To signal the ends of its stroke, a small actuator needs a sliding bridge between two gold-plated conductor rows on a flat strip. The bridge rides under a moving nut 13.7 mm long, in a channel 5.6 mm wide: the mounting face is 1.6 mm above the strip and has two 1 mm studs, 2.4 mm ahead of the nut's rear end and 1.2 mm each side of centre. The rows are centred 1.7 mm each side, and contact must fall 12.2 mm ahead of the nut's rear end, at about 0.2 N per contact point; it passes only 0.4 mA, dust may get in, and 20,000 a year are wanted.

Such a small current needs clean, gold-plated contacts and more than one chance to touch. I give each row two fingers, so a grain of dust under one doesn't open the circuit.

The piece is stamped and bent from 0.2 mm phosphor bronze, which is springy and conducts well. It is 5 mm wide, clear of the channel by 0.3 mm each side, with two 1.1 mm holes for the studs.

The fingers are 0.6 mm wide and slope down at 10°, which makes them long in a 1.6 mm gap. At about 8.5 mm free length each gives roughly 0.2 N per mm, so the force hardly changes with small height errors. The shape is drawn as fitted; free, the fingers are bent about 1 mm lower, which sets the force.

The tips turn up again at 35°, so they slide both ways without digging in.

The part in CadQuery (millimetres):

```python
"""Wiper, drawn upside down: the fingers rise here and slope down in use.

X counts from its rear edge, 1.2 mm ahead of the nut's rear end, and Z from the nut's mounting face.
"""

import math
import cadquery as cq

STROKE = 50.8
OVERTRAVEL = 1
BODY_L = 58.5
TUBE = 12
TUBE_WALL = 1
TUBE_SEAT = 12
TUBE_BORE = TUBE - 2 * TUBE_WALL
TUBE_X = BODY_L - TUBE_SEAT
CAP_X = 112
BORE_PLAY = 0.3
NUT_X = TUBE_X + OVERTRAVEL
NUT_L = CAP_X - STROKE - NUT_X  # length of the moving nut
NUT_W = TUBE_BORE - BORE_PLAY
DECK_Z = -3.2
STAKE_Y = 1.2
STRIP_T = 0.2
STRIP_Z = -TUBE_BORE / 2
WIPER_T = 0.2
WIPER_W = 5
WIPER_BASE = 2.9
WIPER_HOLE_X = 1.2
WIPER_HOLE_D = 1.1
FINGER_W, FINGER_YS, FINGER_ROOT, FINGER_R, FINGER_RISE, FINGER_FALL, FINGER_TIP = 0.6, (-2.2, -1.2, 1.2, 2.2), 2.4, 0.6, 10, 35, 0.9
RISE_SIN, RISE_COS = math.sin(math.radians(FINGER_RISE)), math.cos(math.radians(FINGER_RISE))
FALL_SIN, FALL_COS = math.sin(math.radians(FINGER_FALL)), math.cos(math.radians(FINGER_FALL))
FINGER_L = (DECK_Z - STRIP_Z - STRIP_T - WIPER_T - (2 * FINGER_R + WIPER_T) * (1 - RISE_COS)) / RISE_SIN

# X and Z travel of the root and crown bends, per unit of radius
root = cq.Vector(RISE_SIN, 1 - RISE_COS)
crown = cq.Vector(RISE_SIN + FALL_SIN, FALL_COS - RISE_COS)

profile = (
    cq.Workplane("XZ")
    .hLine(WIPER_BASE)
    .tangentArcPoint(root * (FINGER_R + WIPER_T))
    .polarLine(FINGER_L, FINGER_RISE)
    .tangentArcPoint(crown * FINGER_R)
    .polarLine(FINGER_TIP, -FINGER_FALL)
    .polarLine(WIPER_T, 90 - FINGER_FALL)
    .polarLine(-FINGER_TIP, -FINGER_FALL)
    .tangentArcPoint(crown * -(FINGER_R + WIPER_T))
    .polarLine(-FINGER_L, FINGER_RISE)
    .tangentArcPoint(root * -FINGER_R)
    .hLineTo(0)
    .close()
    .extrude(WIPER_W / 2, both=True)
)

fingers = (
    cq.Workplane("XY")
    .pushPoints([(NUT_L / 2, y) for y in FINGER_YS])
    .rect(NUT_L, FINGER_W)
    .extrude(NUT_W)
)
holes = (
    cq.Workplane("XY")
    .pushPoints([(WIPER_HOLE_X, -STAKE_Y), (WIPER_HOLE_X, STAKE_Y)])
    .circle(WIPER_HOLE_D / 2)
    .extrude(NUT_W)
)
outline = (
    cq.Workplane("XY")
    .center(FINGER_ROOT / 2, 0)
    .rect(FINGER_ROOT, WIPER_W)
    .extrude(NUT_W)
    .union(fingers)
    .cut(holes)
)

result = profile.intersect(outline)
```
